- Anchors a cable bundle where it enters or leaves a robot's hollow arm through a round port, so that the moving loop outside does not drag on the port's edge.
- Two per robot, 1,200 a year.
- Port: 64 across in a flat machined face.
- Two M6 threads, 12 deep and 26 apart, on a line 42 from the port's centre.
- Bundle: 22 across, in a braid. It comes straight out of the port, its centre 11 from the port's centre toward the threads, and is to be held by a strap about 24 above the face.
- The loop weighs about 1 kg; allow 50 N in any direction when the arm jerks.
- Spatter, dust, 5 to 40 °C.

An angle does this: a foot on the machined face and a leg beside the bundle. I cut it from 3 mm DC01 sheet by laser, bend it once and paint it. At 1,200 a year no press tool is needed.

The foot has two 6.6 holes 20 from the corner, so the leg's outer face stands 22 from the port's centre, right against the 22 bundle. The foot therefore reaches 10 over the port's edge, and the cables run over the bend, 6 in outside radius, and not over the casting.

The leg is 35 high. Between 18 and 30 it narrows from 44 to 24, and a head 34 wide closes the notch, so the strap can slide neither way. With 50 N at the strap the full-width leg bends at about 14 MPa. Tumbling takes the sharp edges off before paint, which spares braid and strap.

CAD program (build123d, mm):

```python
"""Cable bracket. The origin is the outer corner of the bend, at the middle of its width.
The foot lies on the machined face, z = 0, and the port's centre is at x = -22."""

import math
from types import SimpleNamespace as Sizes
from build123d import *

SHEET = 3
SHEET_BREAK = 0.4
CLEARANCE = {3: 3.4, 4: 4.5, 5: 5.5, 6: 6.6, 8: 9, 10: 11, 12: 13.5, 16: 17.5, 20: 24}


def closed(arcs):
    """The face inside a chain of corners (one point) and arcs (three points), joined by lines."""
    edges = []
    for arc, following in zip(arcs, arcs[1:] + arcs[:1]):
        if len(arc) == 3:
            edges.append(Edge.make_three_point_arc(*arc))
        if (following[0] - arc[-1]).length > 1e-6:
            edges.append(Edge.make_line(arc[-1], following[0]))
    face = Face(Wire(edges))
    return face if face.normal_at().Z > 0 else -face


def rounded(*corners):
    """A polygon through corners (x, y) or (x, y, radius)."""
    points, arcs = [Vector(*c[:2]) for c in corners], []
    for k, (corner, p) in enumerate(zip(corners, points)):
        if len(corner) < 3:
            arcs.append([p])
            continue
        back, on = (points[k - 1] - p).normalized(), (points[(k + 1) % len(points)] - p).normalized()
        half = math.acos(back.dot(on)) / 2
        run, rise = corner[2] / math.tan(half), corner[2] / math.sin(half) - corner[2]
        arcs.append([p + back * run, p + (back + on).normalized() * rise, p + on * run])
    return closed(arcs)


def oblong(x0, x1, y0, y1, radius=None):
    return rounded(*[(x, y, radius) if radius else (x, y) for x, y in ((x0, y0), (x1, y0), (x1, y1), (x0, y1))])


def port_screws(x=0, y=0):
    return [(x + side, y - 42) for side in (-13, 13)]


def blank(outline, thickness, *hole_sets, windows=()):
    """A flat piece: hole_sets are (diameter, places)."""
    return Sizes(outline=outline, thickness=thickness, holes=hole_sets, windows=windows)


def flat_piece(sheet, broken=None):
    """broken: the face, 0 for the lower and -1 for the upper, whose outer edge is broken up to the bend."""
    with BuildPart() as part:
        with BuildSketch():
            add(sheet.outline)
            for d, places in sheet.holes:
                with Locations(*places):
                    Circle(d / 2, mode=Mode.SUBTRACT)
            for window in sheet.windows:
                add(window, mode=Mode.SUBTRACT)
        extrude(amount=sheet.thickness)
        if broken is not None:
            chamfer(part.faces().sort_by(Axis.Z)[broken].outer_wire().edges().sort_by(Axis.X)[1:], SHEET_BREAK)
    return part.part


LEG_FACE = Plane((0, 0, 0), x_dir=(0, 0, 1), z_dir=(-1, 0, 0))


def flap(*half):
    """An outline that starts at a bend and is symmetric about x; half gives its corners on one side."""
    side = [(2 * SHEET, half[0][1]), *half]
    return rounded(*[(x, -y, *r) for x, y, *r in side], *side[::-1])


BRACKET_TIE = 24
BRACKET_FOOT = blank(flap((32, 22, 5)), SHEET, (CLEARANCE[6], [(20, y) for y, _ in port_screws()]))
BRACKET_LEG = blank(flap((BRACKET_TIE - 6, 22, 2), (BRACKET_TIE - 6, 12, 2), (BRACKET_TIE + 6, 12, 2), (BRACKET_TIE + 6, 17, 2), (BRACKET_TIE + 11, 17, 2)), SHEET)
foot = BRACKET_FOOT
leg = BRACKET_LEG
broken = (None, None)

t = foot.thickness
half = max(v.Y for v in foot.outline.vertices() if v.X < 2 * t + 0.1)
flats = [flat_piece(foot, broken[0]), LEG_FACE.offset(-t) * flat_piece(leg, broken[1])]
with BuildPart() as part:
    revolve(oblong(2 * t, 3 * t, -half, half).rotate(Axis((2 * t, 0, 0), (0, 1, 0)), -90), Axis((2 * t, 0, 2 * t), (0, 1, 0)), 90)
    add(flats)

result = part.part
```
